A bomb disposal robot's arm needs a forearm, 20 a year, for rain and dust. Positions are forward and up from the elbow's axis, and left from the arm's middle plane. The elbow housing's tenon lies 116 to 152 forward, 49 to 114 up and 141 to 147 left; four M5 screws pass through it at 128 and 146 forward, 57 and 106 up. From 116 to 121 forward it is thickened to the left as far as the cover, as a plug through which the harness comes in. The wrist's axis is at 380 forward, 92 up. Its 20 x 32 x 7 bearing sits 120 to 127 left, beside a 6 mm stop sector held by two radial M4 screws at 116.5 left, 40° either side of straight down. The wrist's worm block stands on a face at 129 left, on M4 screws at (370, 45.5), (400, 45.5) and (405.5, 71). The wrist's encoder read head, 7 mm thick, stands on the same face, on M3 screws at (372, 113.5) and (388, 113.5). A circuit board has two M3 holes 59 apart, centred at (200, 82), and is cooled through a soft 5.5 mm pad between it and the floor. A flat cover at 167 left carries the second wrist bearing and must line up. The head's opening is 42.5 wide, and its 41 x 50 felt seal rubs at 126 left. The root sees 60 N m.

The part has to hold a drive, a board and one of two aligned bearings, so I make it an open tray, 297 long, 87 high and 41 deep, milled from 6061 plate and closed by the cover. Two 4 mm dowel holes and five M3 threads locate and hold that cover.

The floor is 3 mm, enough for countersunk M4 heads that sink 2.2 mm. The read head's two M3 threads go right through it, 23 mm from the wrist's axis, and so come out under the felt, which rubs from 20.5 to 25 mm. An M3 x 10 screw through the 7 mm read head would end level with the right face, or up to 0.3 mm proud of it by its length tolerance, and wear the felt; a dry thread would let water in. So I have these two screws cut to 9.5 mm, which leaves 2.5 mm of thread in the floor and their ends 0.5 mm below the right face. They are set in sealant, wiped level with that face before the felt covers it. The side walls are 2.5 mm. Bending is mild: 60 N m on this U section is about 5 MPa.

The root stays solid except for a channel 65 high that takes the tenon closely. Beneath it, 15 mm of metal gives the M5 screws 10 mm of thread. With the screws 26 mm from their centre, 60 N m is 0.6 kN on each.

A 41 mm boss reaches 13 mm to the right, through the head's opening. Its 14 mm deep seat takes the bearing and then the stop sector. Boss and seat are cut from the other side.

The part in CadQuery (millimetres):

```python
"""Forearm. From its right face; x runs to the rear and y up."""

import math
import cadquery as cq


FORE_L, FORE_UP, HEAD_X = 380, 92, 90  # from the elbow to the wrist
PITCH = {3: 0.5, 4: 0.7, 5: 0.8, 6: 1, 8: 1.25}
TAP_DRILL = {3: 2.5, 4: 3.3, 5: 4.2, 6: 5, 8: 6.8}
CLEAR = {3: 3.4, 4: 4.5, 5: 5.5, 6: 6.6, 8: 8.4}
TIGHT = 0.02
BEARINGS = {6804: (20, 32, 7)}
DRIVER_HOLES = [(29.5, 0), (-29.5, 0)]
READER_SCREWS = [(8, 0), (-8, 0)]
SMALL = {"module": 1.25, "d1": 16, "mounts": [(-20, 13.5), (10, 13.5), (-25.5, -12)], "bore": 20}
WRIST_TEETH = 40
DOWEL_HOLE = {-1: 3.98, 1: 4.02}
CASE_HALF = 38
WRIST_STOP_X = 116.5
WRIST_STOPS = (230, 310)
FORE_RIGHT = 126
FORE_LEFT = 167
FORE_REAR = -116
FORE_R = 33
FORE_WALL = 2.5
FORE_TOP = FORE_UP + FORE_R
TENON_X = 141
TENON_L = 36
TENON_Z = (49, 114)
TENON_SCREWS = [(FORE_REAR - run, z) for run in (12, 30) for z in (57, 106)]
FORE_SCREWS, FORE_BOARD, FORE_POST = [(-155, 44), (-155, 119), (-250, 44), (-250, 119), (-354, 119)], (-200, 82), 5.2
FORE_DOWELS = [(-342, 119), (-238, 44)]
STUB_D = 42
BLOCK_FLAT = 21


WRIST_AT, WRIST_WALL = (-FORE_L, FORE_UP), FORE_RIGHT + 3


def level(z):
    return cq.Workplane("XY", origin=(0, 0, z))


def under(z):
    """A workplane at the wrist's axis that looks down, with its y downward too."""
    return cq.Workplane(cq.Plane((*WRIST_AT, z), (1, 0, 0), (0, 0, -1)))


def tapped(body, z, points, m, depth):
    """Blind threads, with the tap drill's hole below them."""
    return body.copyWorkplane(level(z)).pushPoints(points).cboreHole(TAP_DRILL[m], m, depth, depth + 3 * PITCH[m])


def pocket(z, height):
    """The room inside the walls, round the screw posts, with the cutter's radius in each corner."""
    post, cutter = 4.5, 7
    front, rear = -FORE_L - FORE_R + FORE_WALL, FORE_SCREWS[0][0] + 1.5
    bottom, top = CASE_HALF + FORE_WALL, FORE_TOP - FORE_WALL
    low, high = FORE_SCREWS[0][1], FORE_SCREWS[1][1]
    end, middle, fore = FORE_SCREWS[0][0], FORE_SCREWS[2][0], FORE_SCREWS[4][0]
    fore_dowel, middle_dowel = FORE_DOWELS[0][0], FORE_DOWELS[1][0]
    corner = FORE_R - FORE_WALL

    # from a post's centre to the centre of the cutter in the corner beside it, and to where they touch
    share = post / (post + cutter)
    rise = cutter - (low - bottom)
    run = math.sqrt((post + cutter) ** 2 - rise**2)
    tx, ty = run * share, rise * share
    back = cutter - (rear - end)
    climb = math.sqrt((post + cutter) ** 2 - back**2)
    ex, ey = back * share, climb * share

    def arc(path, *points):
        for p in points:
            path = path.tangentArcPoint(p, relative=False)
        return path

    path = level(z).moveTo(front + cutter, bottom).lineTo(middle - run, bottom)
    path = arc(path, (middle - tx, low + ty), (middle, low + post)).lineTo(middle_dowel, low + post)
    path = arc(path, (middle_dowel + tx, low + ty), (middle_dowel + run, bottom)).lineTo(end - run, bottom)
    path = arc(path, (end - tx, low + ty), (end - ex, low + ey), (rear, low + climb)).lineTo(rear, high - climb)
    path = arc(path, (end - ex, high - ey), (end - tx, high - ty), (end - run, top)).lineTo(middle + run, top)
    path = arc(path, (middle + tx, high - ty), (middle - tx, high - ty), (middle - run, top)).lineTo(fore_dowel + run, top)
    path = arc(path, (fore_dowel + tx, high - ty), (fore_dowel, high - post)).lineTo(fore, high - post)
    path = arc(path, (fore - tx, high - ty), (fore - run, top)).lineTo(front + corner, top)
    path = arc(path, (front, top - corner)).lineTo(front, bottom + cutter)
    return arc(path, (front + cutter, bottom)).close().extrude(height)


depth, wall, boss = FORE_LEFT - FORE_RIGHT, WRIST_WALL - FORE_RIGHT, HEAD_X + BLOCK_FLAT + 2 - FORE_RIGHT
posts, channel = [(FORE_BOARD[0] + x, FORE_BOARD[1] + y) for x, y in DRIVER_HOLES], TENON_X - FORE_RIGHT
centres = (SMALL["d1"] + SMALL["module"] * WRIST_TEETH) / 2
block_screws = [(x, centres + y) for x, y in SMALL["mounts"]]
reader_screws = [(WRIST_AT[0] + x, WRIST_AT[1] + SMALL["bore"] / 2 + 11.5) for x, _ in READER_SCREWS]

arm = (
    cq.Workplane("XY")
    .polyline([(FORE_REAR, CASE_HALF), (FORE_REAR, FORE_TOP), (-FORE_L - FORE_R, FORE_TOP), (-FORE_L - FORE_R, CASE_HALF)])
    .close()
    .extrude(depth)
    .edges("|Z and <X and >Y")
    .fillet(FORE_R)
    .edges("|Z and <X and <Y")
    .fillet(9.5)
    .faces("<Z")
    .edges("not >X")
    .fillet(4)
)
arm = arm.union(level(boss).pushPoints([WRIST_AT]).circle((STUB_D - 1) / 2).extrude(-boss))
arm = arm.cut(pocket(wall, depth))
arm = arm.union(level(wall).pushPoints(posts).circle(7 / 2).extrude(FORE_POST))
arm = tapped(arm, wall + FORE_POST, posts, 3, 5.2)

# the wrist's bearing seat
arm = arm.copyWorkplane(under(boss)).pushPoints([(0, 0)]).hole(BEARINGS[6804][1] - TIGHT, wall - 2 - boss)
arm = arm.faces("<Z").edges(cq.selectors.RadiusNthSelector(0)).chamfer(0.5)
for a in WRIST_STOPS:
    way = cq.Vector(math.cos(math.radians(a)), math.sin(math.radians(a)), 0)
    start = cq.Vector(*WRIST_AT, WRIST_STOP_X - FORE_RIGHT) + way * (STUB_D / 2 - 0.6 + 0.2)
    arm = arm.copyWorkplane(cq.Workplane(cq.Plane(start, (0, 0, 1), way))).pushPoints([(0, 0)]).hole(4, 6)
arm = arm.copyWorkplane(level(wall)).pushPoints([WRIST_AT]).hole(28, wall)

arm = arm.copyWorkplane(under(0)).pushPoints(block_screws).cskHole(CLEAR[4], 2.24 * 4, 90, wall)
arm = arm.copyWorkplane(level(wall)).pushPoints(reader_screws).hole(3, wall)  # they come out under the felt: screws cut to 9.5 and set in sealant
arm = tapped(arm, depth, FORE_SCREWS, 3, 6)
arm = arm.copyWorkplane(level(depth)).pushPoints(FORE_DOWELS).hole(DOWEL_HOLE[-1], 6)

# the tenon's channel
arm = arm.cut(
    cq.Workplane("XY")
    .box(TENON_L + 10, TENON_Z[1] - TENON_Z[0], depth, centered=False)
    .translate((FORE_REAR - TENON_L - 10, TENON_Z[0], channel))
)
arm = tapped(arm, channel, TENON_SCREWS, 5, 10)

result = arm
```
